- 800 a year, four to each prosthetic arm.
- Each is the axle of one pivot in a geared elbow hinge. It holds two link plates together with a bronze bush between them.
- From the outer plate's outside face inward: plate 2 mm thick with a 5.1 mm hole; bush 3.2 mm long with a 5.1 mm bore; inner plate 4 mm thick, tapped M5 right through.
- The wearer's socket lies 0.6 mm behind the inner plate.
- The next screw is 14 mm away, centre to centre.
- Outside, a sleeve slides over the hinge: no more than 4 mm of height, and nothing to catch cloth.
- A bar turning on the bush puts up to 4.3 kN across the screw, midway between the plates.
- Fitted and removed with a hand key. Sweat, rain.

The 4.3 kN is shared by two planes, and the inner one cuts the thread. M5 has a core of 12.7 mm², so 2,150 / 12.7 = 170 MPa in shear, equal to about 295 MPa in tension. The load also bends the screw, and that is worse. Each half of it is centred 0.75 mm from the middle of the 3 mm bar, and is held about 1 mm inside a plate, 1.85 mm further out: 2,150 × 1.85 = 3,980 N mm. The thread reaches almost to the middle, and its core has a section modulus of 6.4 mm³, so it bears 3,980 / 6.4 = 620 MPa. Soft stainless yields far below that, so the screw is 420, hardened and tempered tough, to about 40 HRC, where it yields at about 1,050 MPa.

The shank is 2 + 3.2 + 4 = 9.2 mm long and ends flush with the inner plate, clear of the socket. The thread runs 5.5 mm from the tip, 1.5 mm more than the plate's thickness, so the screw draws the plates hard onto the bush before the thread runs out.

The head is 13 mm across, which leaves 1 mm to its neighbour. It slopes up from a 1 mm rim to 2.5 mm, with a low boss to 2.9 mm in the middle, so a sleeve slides over it. The hexagon socket is 2.5 mm across flats and 1.8 mm deep, which keeps it within the low head. The screw is turned from bar, and the socket is drilled and broached from the other end.

CAD program (FreeCAD, mm):

```python
"""Hinge screw."""

import math
import FreeCAD as App
import Part
from FreeCAD import Vector

BAR_T = 3
END_PLAY = 0.1
BUSH_L = BAR_T + 2 * END_PLAY
OUTER_LINK_T = 2
INNER_LINK_T = 4  # as high as a nut
SCREW_M = 5
SCREW_L = OUTER_LINK_T + BUSH_L + INNER_LINK_T
HEAD_D, HEAD_H, HEAD_RIM, HEAD_TOP_D = 13, 2.9, 1, 7.5
HEAD_BOSS_D, HEAD_BOSS_H = 4.8, 0.4
KEY_AF, KEY_DEPTH, KEY_DRILL_DEPTH = 2.5, 1.8, 2.1


def turned(profile):
    """A body of revolution about Z from corners of radius, z."""
    points = [Vector(r, 0, z) for r, z in profile]
    face = Part.Face(Part.makePolygon(points + points[:1]))
    return face.revolve(Vector(0, 0, 0), Vector(0, 0, 1), 360)


def drill_point(d, angle=118):
    return d / 2 / math.tan(math.radians(angle / 2))


HEAD_PROFILE = [(HEAD_BOSS_D / 2, HEAD_H), (HEAD_BOSS_D / 2, HEAD_H - HEAD_BOSS_H), (HEAD_TOP_D / 2, HEAD_H - HEAD_BOSS_H), (HEAD_D / 2, HEAD_RIM)]
SHANK_PROFILE = [(SCREW_M / 2 - 0.5, -SCREW_L), (SCREW_M / 2, 0.5 - SCREW_L), (SCREW_M / 2, 0), (HEAD_D / 2, 0)]
KEY_DRILL = KEY_AF - 0.05
KEY_DRILL_TIP = HEAD_H - KEY_DRILL_DEPTH - drill_point(KEY_DRILL)

screw = turned([(0, KEY_DRILL_TIP), (KEY_DRILL / 2, HEAD_H - KEY_DRILL_DEPTH), (KEY_DRILL / 2, HEAD_H), *HEAD_PROFILE,
                *SHANK_PROFILE[::-1], (0, -SCREW_L)])

key_r = KEY_AF / 2 / math.cos(math.radians(30))
corners = [Vector(key_r * math.cos(math.radians(60 * i)), key_r * math.sin(math.radians(60 * i)), HEAD_H) for i in range(6)]
key = Part.Face(Part.makePolygon(corners + corners[:1])).extrude(Vector(0, 0, -KEY_DEPTH))
screw = screw.cut(key)

result = screw
Part.show(result)
```
